- A robot carries dripping baskets across the gap between a fryer and a freezer. This part catches the oil there and leads it into a drip tray.
- Datum: x from the fryer's flat outer side, y from the front of the line, z from the floor.
- The tray's near wall stands at x = 277 to 278.2 mm. Its top is at z = 365 mm from y = 130 to 598 mm, and lower further forward. The tray is drawn out forward under this part. Its wall may carry a light touch.
- A post stands behind, from y = 610 mm. From x = 269 mm on, the freezer's pedestal stands behind, from y = 600 mm.
- Fryer side: 1.2 mm stainless steel, free for joining from z = 390 to 500 mm.
- Load: oil and its own weight only.
- Wiped daily with degreaser. One per station, 100 stations a year.

Oil must run one way and drop inside the tray, so the part is a single sloping sheet with one bend. It is 1.2 mm 304, laser cut and folded, like the fryer side it is welded to.

A 40 mm upstand lies against the fryer. From its foot at z = 400 mm the sheet falls 34 mm over 289 mm, a slope of 6.7°. It ends 10.8 mm beyond the tray wall's inner face, so drops fall into the tray. It runs from y = 130 to 598 mm, where the wall has its full height, and stays 12 mm clear of the post and 2 mm clear of the freezer's pedestal.

As formed, it passes about 2 mm over the wall. The sloping part weighs 1.3 kg, and as a cantilever it would sag by about 3 mm, so its free end settles lightly on the tray. I accept that contact. A fold along the free end would not lessen the sag, because it lies across the slope and stiffens the sheet only from front to back. Turned up, it would also hold back the oil.

The model, in OpenSCAD:

```openscad
// Drip trough. Here x runs from the freezer's left side, so the fryer's outer side,
// the brief's datum, is at x = -269; y and z are as in the brief.

$fn = 96;

SHEET = 1.2;
FRYER_X = 1302;
FRYER_WIDTH = 784;
FREEZER_X = 2355;
TRAY_X = 8;
TRAY_Y = 598;
TRAY_WING = 365;

left = FRYER_X + FRYER_WIDTH - FREEZER_X;
back = 130;
top = [left, 440];
corner = [left, 400];
lip = [TRAY_X + 12, TRAY_WING + 1];

function arc(centre, r, from, to, steps = $fn / 4) =
    [for (i = [0:steps]) let (a = from + (to - from) * i / steps)
        centre + r * [cos(a), sin(a)]];

// Sheet bent along an open line, which is the outside of its bend.
// bend is the inside radius, in thicknesses.
module folded(top, corner, lip, t = SHEET, bend = 1) {
    fall = atan2(corner[1] - lip[1], lip[0] - corner[0]);
    inward = [sin(fall), cos(fall)];
    outer = (bend + 1) * t;
    centre = corner + outer * [1, cos(fall) / (1 + sin(fall))];

    polygon(concat(
        [top],
        arc(centre, outer, 180, 270 - fall),
        [lip, lip + t * inward],
        arc(centre, bend * t, 270 - fall, 180),
        [top + [t, 0]]
    ));
}

translate([0, TRAY_Y, 0])
    rotate([90, 0, 0])
        linear_extrude(height = TRAY_Y - back)
            folded(top, corner, lip);
```
